Design the lid of a pluggable optical plug's metal housing. Datum (mm): x from the nose tip, y from the centre plane, z from the base's cooled face.

- Base: two front hooks beyond y ±8.4, with ramps from (x 10.7, z 6.5) to (11.9, 8.0); top face z 6.1 ahead of x 31.4, 5.6 from there to x 34, 7.4 behind x 34; M1.6 threads at (56.3, ±6.9), screw heads 2.8 x 0.5.
- Conductive bead, 0.6 high, on the base's shelves at z 2.4 inside the side walls; squeeze it 25%. Its middle runs at y ±7.85 from x 17.2 to 28.2, ±6.35 from x 29.7 to 50.6 and ±4.85 from x 52.1 to 64.
- Cage: takes a plug 18.35 wide, with its top at z 8.5 as far back as x 59.4; latch shoulders x 33.8.
- Board top z 6.25; thermal pad 9 x 6.6 x 1 at x 22, squeezed 25%.
- Latch slider: finger edges at x 60.3, y 7.7 to 8.6, z 6.4; stop them after 2 mm, 15 N each.
- Anchor flange: top z 6.9, x 65.9 to 67.4.
- Boot flange: Ø8.4 round z 3.9, x 68.9 to 70.7. Behind it the boot is Ø6.8, and leaves through an opening in the base's rear wall, y ±5 and open above z 3.9.
- Label 40 x 15.6 x 0.1, flush.

Quantity: 200,000 a year.

The lid needs ribs, lugs and deep thin walls on one side, so it is a nickel-plated zinc die casting, parted along its seam.

Its front toes wedge under the base's hooks, and these alone place it lengthwise. The screw holes are therefore 2.0 for a 1.6 screw. Counterbores 0.55 deep take the heads. The heads are 0.5 high, so in counterbores of 0.45 they would stand 0.05 above the plug's limit of z 8.5. At 0.55 they lie 0.05 below it, with 0.55 of metal under them.

Skirts 0.6 thick at their edges reach down to z 2.85. The bead's top is at 3.0, so it is squeezed by 0.15, a quarter. The skirts also stiffen a roof only 0.8 thick, and 0.7 under the label.

A pedestal ends 0.75 above the board and squeezes the 1 mm pad by 0.25. Lugs with their front faces at x 62.3 stop the slider's fingers after 2 mm. A rib sits 0.1 above the anchor's flange.

The boot's flange reaches z 8.1, above the normal ceiling at 7.7, so the rear rises to z 10, with its ceiling at 8.8. The label lies in a recess 0.1 deep.

CAD program (FreeCAD, mm):

```python
"""Cover."""

from math import radians, sin, tan
import FreeCAD as App
import Part
from FreeCAD import Vector

WIDTH, HEIGHT, LENGTH = 18.35, 8.5, 72.2
HALF = WIDTH / 2
STOP_X = 4.2
SHOULDER_X = STOP_X + 29.6
LET_GO_L, LET_GO_W = 0.8, 0.3  # chamfer on the shoulders: a lifted flap rides off it
CARD_T = 1
CARD_Z = 5.25
DRAFT, END_DRAFT, ROOT_R, GAP, PLAY = 1.5, 1, 0.3, 0.05, 0.1
BLOCK_HIGH = 10
BLOCK_X = 61.3
HIGH_RAMP_X = 59.4
TONGUE_Z, LIP_X, LIP_HALF, LIP_T = 2.4, 2.2, 7.1, 0.65
WALL_X = 8.2
HOOK_X, SEAM_Z, RAIL, NOTCH_X, NOTCH_HALF = 11.9, 6.1, 1.1, 31.4, 1.35
DECK_Z, NOTCH_TOP = HEIGHT - RAIL, HEIGHT / 2 + NOTCH_HALF
FLOAT = 0.25  # the hooks' ramps alone place the cover along x: it is pushed home on them, then screwed down
SEAM = [(HOOK_X - 0.5, HEIGHT), (HOOK_X, 8), (10.7, 6.5), (11, SEAM_Z), (NOTCH_X, SEAM_Z), (NOTCH_X, NOTCH_TOP), (SHOULDER_X + FLOAT, NOTCH_TOP), (SHOULDER_X + FLOAT, DECK_Z)]
TOE = tuple(a * 0.8 + b * 0.2 for a, b in zip(SEAM[2], SEAM[1]))  # the cover's toe ends short of the hook's throat
COVER_SEAM = [(HOOK_X, HEIGHT), SEAM[1], TOE, *[(x + FLOAT, z) for x, z in SEAM[3:6]], (SHOULDER_X, NOTCH_TOP), (SHOULDER_X, DECK_Z)]
FRONT_HALF, MID_HALF, REAR_HALF, ROOM_END = 8.4, 6.9, 5.4, 70.9
ROOM = [(-5, FRONT_HALF), (29.6, FRONT_HALF), (31.1, MID_HALF), (52, MID_HALF), (53.5, REAR_HALF), (ROOM_END, REAR_HALF)]
ROOF_Z = 7.7
BLOCK_ROOF_Z = 8.8
BULKHEAD_X, CARD_GAP, RIB_T, SADDLE_HALF = 12.1, 0.2, 1.1, 4.9  # the gap takes a card of 1.0 +-0.1
SEATS = [(BULKHEAD_X, 16.5, 7.4, FRONT_HALF), (30.5, 34.5, 5.1, 5.8)]  # for the board's bare edges, from x to x and y to y
SKIRT_T = 0.6
SKIRT_INSET = 0.55
SKIRT_LEAD = 1.4
BEAD = 0.6
BEAD_SQUEEZE = 0.15
SKIRT = [(17.2, FRONT_HALF - SKIRT_INSET), *[(x - SKIRT_LEAD, y - SKIRT_INSET) for x, y in ROOM[1:-1]], (64, REAR_HALF - SKIRT_INSET)]
SCREWS, SCREW_FLOAT = [(56.3, y) for y in (-6.9, 6.9)], 0.2
SCREW_D = 1.6
HEAD_D = 2.8
HEAD_SINK = 0.55  # the heads are 0.5 high, and stay below the plug's top
LABEL_X, LABEL_L, LABEL_W, LABEL_R, LABEL_T = 31.5, 40, 15.6, 0.5, 0.1
SHEET = 0.4
STROKE = 2
ARM_Y = HALF - GAP - SHEET / 2
WALL_Y = ARM_Y - SHEET / 2 - PLAY
BRIDGE_X = 65.3
FIT_TRAVEL = LENGTH - BRIDGE_X + PLAY  # the slider drops on so far back, and slides home
FINGER_X, FINGER_W = 58.1, 2.2
SPRING_X = FINGER_X + FINGER_W
SPRING_Y = 6.9
SPRING_Z = 6.4
SPRING_D = 1.4
CUP_X = SPRING_X + FIT_TRAVEL + PLAY
POCKET_HALF = SPRING_D / 2 + PLAY
AXIS_Z = 3.9
BOOT_R = 3.4
ANCHOR_X = 65.9
ANCHOR_FLANGE = (1.5, 10, 6)
ANCHOR_MID = ANCHOR_X + ANCHOR_FLANGE[0] / 2
BOOT_X, BOOT_FLANGE_D, BOOT_FLANGE_END = 68.9, 8.4, ROOM_END - 2 * PLAY  # the boot's flange is trapped between the base's socket for the anchor and its rear wall
PAD_X, PAD, PAD_SQUEEZE, PAD_R = 22, (9, 6.6, 1), 0.25, 0.5


def both_sides(points):
    """A closed outline from the points of its +y half."""
    return [(x, -y) for x, y in points] + points[::-1]


def span(x0, x1, y0, y1):
    """The corners of a rectangle between limits."""
    return [(x0, y0), (x1, y0), (x1, y1), (x0, y1)]


def lean(height, angle=END_DRAFT):
    return height * tan(radians(angle))


def pair(shape):
    """A shape and its mirror image across the middle plane."""
    return [shape, shape.mirror(Vector(0, 0, 0), Vector(0, 1, 0))]


def level(points, z, radii=None):
    """A closed level wire through the points, with a radius for each corner."""
    corners = [Vector(x, y, z) for x, y in points]
    radii = radii or [0] * len(corners)
    bends = []
    for i, (corner, radius) in enumerate(zip(corners, radii)):
        back = (corners[i - 1] - corner).normalize()
        ahead = (corners[(i + 1) % len(corners)] - corner).normalize()
        half = back.getAngle(ahead) / 2
        reach = radius / tan(half)
        middle = corner + (back + ahead).normalize() * (radius / sin(half) - radius)
        bends.append((corner + back * reach, middle, corner + ahead * reach))
    edges = []
    for i, (start, middle, end) in enumerate(bends):
        if radii[i]:
            edges.append(Part.Arc(start, middle, end).toShape())
        edges.append(Part.LineSegment(end, bends[(i + 1) % len(bends)][0]).toShape())
    return Part.Wire(edges)


def drafted(outline, height, angle=DRAFT):
    """A solid that widens from a level outline, up or down."""
    end = outline.makeOffset2D(lean(abs(height), angle), 2)  # 2: sharp corners
    end.translate(Vector(0, 0, height))
    return Part.makeLoft([outline, end], True)


def rounded(x, z, length, width, radius=0):
    """The outline of a rectangle with round corners."""
    return level(span(x - length / 2, x + length / 2, -width / 2, width / 2), z, [radius] * 4)


def strip(path, inner_radius, thickness, z):
    """The section of a bent strip, from its middle line, which bends by 45 degrees right and left in turn."""
    half = thickness / 2
    miter = half * tan(radians(22.5))
    (x0, y0), *bends, (x1, y1) = path
    left = [(x0, y0 + half), *[(x + miter, y + half) for x, y in bends], (x1, y1 + half)]
    right = [(x0, y0 - half), *[(x - miter, y - half) for x, y in bends], (x1, y1 - half)]
    radii = [inner_radius, inner_radius + thickness]
    left_radii = [0, *[radii[(i + 1) % 2] for i in range(len(bends))], 0]
    right_radii = [0, *[radii[i % 2] for i in range(len(bends))], 0]
    return level(left + right[::-1], z, left_radii + right_radii[::-1])


card_top, inside = CARD_Z + CARD_T, FRONT_HALF - PLAY
profile = [*COVER_SEAM, (LENGTH, DECK_Z), (LENGTH - lean(BLOCK_HIGH - DECK_Z), BLOCK_HIGH), (BLOCK_X, BLOCK_HIGH), (HIGH_RAMP_X, HEIGHT)]
profile = Part.makePolygon([Vector(x, -HALF, z) for x, z in profile + profile[:1]])
cover = Part.Face(profile).extrude(Vector(0, WIDTH, 0))
let_go = level([(SHOULDER_X - LET_GO_L, HALF), (SHOULDER_X, HALF - LET_GO_W), (SHOULDER_X, HALF)], NOTCH_TOP)
let_go = Part.Face(let_go).extrude(Vector(0, 0, DECK_Z - NOTCH_TOP))
cover = cover.cut(pair(let_go))

# The room between the skirts, and a hollow for the boot's flange
room = level(
    both_sides([(0, inside), (SKIRT[0][0] + PLAY, inside), (SKIRT[0][0] + PLAY, SKIRT[0][1]), *SKIRT[1:-1], (SKIRT[-1][0] - PLAY, SKIRT[-1][1])]),
    ROOF_Z,
)
cover = cover.cut(drafted(room, AXIS_Z - ROOF_Z))
skirt = drafted(
    strip(SKIRT, ROOT_R, SKIRT_T, TONGUE_Z + BEAD - BEAD_SQUEEZE),
    ROOF_Z - TONGUE_Z - BEAD + 2 * BEAD_SQUEEZE,
)
cover = cover.fuse(pair(skirt))
roots = [
    e
    for e in cover.Edges
    if abs(e.CenterOfMass.z - ROOF_Z) < GAP and SKIRT[0][0] + RIB_T < e.CenterOfMass.x < SKIRT[-1][0] - RIB_T
]
cover = cover.makeFillet(ROOT_R, roots)
hollow = rounded((BOOT_X + BOOT_FLANGE_END) / 2 - FLOAT, BLOCK_ROOF_Z, BOOT_FLANGE_END - BOOT_X + 4 * FLOAT, BOOT_FLANGE_D, 0.6)
cover = cover.cut(drafted(hollow, AXIS_Z - BLOCK_ROOF_Z))

# The lip over the card, twice as thick between the base's hooks
lip = both_sides([(LIP_X, LIP_HALF), (WALL_X, LIP_HALF), (WALL_X, inside), (BULKHEAD_X, inside)])
lip = level(lip, HEIGHT, [0.6 if abs(y) < LIP_HALF + PLAY else 0 for x, y in lip])
lip = Part.Face(lip).extrude(Vector(0, 0, -LIP_T))
thick_lip = Part.makeBox(BULKHEAD_X - WALL_X, 2 * inside, 2 * LIP_T, Vector(WALL_X, -inside, HEIGHT - 2 * LIP_T))
cover = cover.fuse(lip).fuse(thick_lip)

# Bulkhead, keepers over the board's seats, pedestal for the thermal pad
keeper_z, keeper_h = card_top + CARD_GAP, ROOF_Z - card_top
keepers = drafted(rounded(BULKHEAD_X, keeper_z, RIB_T, 2 * inside), keeper_h)
for x0, x1, y, _ in SEATS:
    keeper = drafted(level(span(x0, x1 + RIB_T, y, y + RIB_T), keeper_z), keeper_h)
    keepers = keepers.fuse(pair(keeper))
cover = cover.fuse(keepers)
pedestal = rounded(PAD_X, card_top + PAD[2] - PAD_SQUEEZE, PAD[0] + PAD_R, PAD[1] + PAD_R, PAD_R)
cover = cover.fuse(drafted(pedestal, PAD[2], 10))

# Lugs that wall the springs in and stop the slider's fingers
lug_y, lug_z, bevel = SPRING_Y + POCKET_HALF, SPRING_Z - SPRING_D / 2, 2 * PLAY
lug = [
    (lug_y, DECK_Z),
    (lug_y, lug_z + bevel),
    (lug_y + bevel, lug_z),
    (WALL_Y - bevel, lug_z),
    (WALL_Y, lug_z + bevel),
    (WALL_Y, DECK_Z),
]
lug = Part.makePolygon([Vector(SPRING_X + STROKE, y, z) for y, z in lug + lug[:1]])
lug = Part.Face(lug).extrude(Vector(CUP_X - SPRING_X - STROKE - 2 * FLOAT, 0, 0))
cover = cover.fuse(pair(lug))

# A rib over the flat of the anchor's flange, and a saddle over the boot
for x, bottom in ((ANCHOR_MID, AXIS_Z + ANCHOR_FLANGE[2] / 2 + PLAY), (ROOM_END + RIB_T / 2, AXIS_Z + GAP)):
    cover = cover.fuse(drafted(rounded(x, bottom, RIB_T, 2 * SADDLE_HALF), BLOCK_ROOF_Z - bottom))
boot_seat = Part.makeCylinder(BOOT_R, LENGTH - BOOT_X, Vector(LENGTH, 0, AXIS_Z), Vector(-1, 0, 0))
cover = cover.cut(boot_seat)

# Label recess and screw holes
label = rounded(LABEL_X, HEIGHT, LABEL_L + 2 * PLAY, LABEL_W + 2 * PLAY, LABEL_R + PLAY)
cover = cover.cut(Part.Face(label).extrude(Vector(0, 0, -LABEL_T)))
for x, y in SCREWS:
    cover = cover.cut(Part.makeCylinder(SCREW_D / 2 + SCREW_FLOAT, HEIGHT, Vector(x, y, 0)))
    cover = cover.cut(Part.makeCylinder(HEAD_D / 2 + SCREW_FLOAT, HEAD_SINK, Vector(x, y, HEIGHT - HEAD_SINK)))

result = cover.removeSplitter()
Part.show(result)
```
